The objective changer of our microscope turns on two angular-contact bearings, 8 x 19 x 6 mm, matched back to back. I need the piece that goes between their inner rings.

The outer rings sit in the rotating carrier, against both sides of a shoulder. That shoulder is nominally 4 mm thick with a 16 mm bore, and its thickness varies a little from carrier to carrier. The inner rings sit on a fixed 8 mm stud, which clamps them and your piece endwise with an M6 thread. Their side faces reach out to about 11.5 mm diameter, and the outer rings turn just beyond that.

The pair has its ground-in preload only when inner and outer rings stand equally far apart. Too little preload lets the image shift; too much makes the carrier stiff to turn. The fitter can measure each carrier with its first bearing pressed home. Your piece goes in next, before the second bearing, as it cannot pass through their 8 mm bores.

The bearings are greased for life and work in a dry room at 10 to 35 °C. We build 40 instruments a year.

The critical size of this ring is its length. In a back-to-back pair, a short spacer lets the stud squeeze the inner rings together and raises the preload; a long one leaves play. The carrier's shoulder varies, so no fixed length suits every set. Each ring is turned slightly long and then ground to the distance between the outer rings in its own carrier, nominally 4 mm. The fitter measures it with only the first bearing pressed home, through the shoulder's bore, from the shoulder's free face to the first outer ring. The ground ring must lie in the carrier before the second bearing is pressed in. At 40 a year that hand-matching is affordable.

The outside diameter is 11 mm. The ring therefore bears on the inner rings alone, inside their 11.5 mm edge, and stays clear of the outer rings and of the shoulder's 16 mm bore, which turn round it. The 8.1 mm bore slides over the 8 mm stud. Chamfers of 0.2 mm break the outer edges.

Stainless 303 turns easily and needs no coating against rust. A coating would add to the ground length. The finished ring is only passivated.

The model, in CadQuery:

```python
"""Bearing spacer."""

import cadquery as cq

BEARINGS = {696: (6, 15, 5), 698: (8, 19, 6), 6805: (25, 37, 7), 796: (6, 15, 5), 798: (8, 19, 6), 708: (8, 22, 7), 7805: (25, 37, 7)}
TURRET_BEARINGS = (-2, 14)
TURRET_SPACER_D, TURRET_SPACER_BORE = 11, 8.1


def size(span):
    return span[1] - span[0]


d = TURRET_SPACER_D
length = size(TURRET_BEARINGS) - 2 * BEARINGS[798][2]
hole = TURRET_SPACER_BORE
edge = 0.2

result = (
    cq.Workplane("XY")
    .circle(d / 2)
    .extrude(length)
    .edges("%CIRCLE")
    .chamfer(edge)
    .faces(">Z")
    .workplane()
    .hole(hole)
)
```
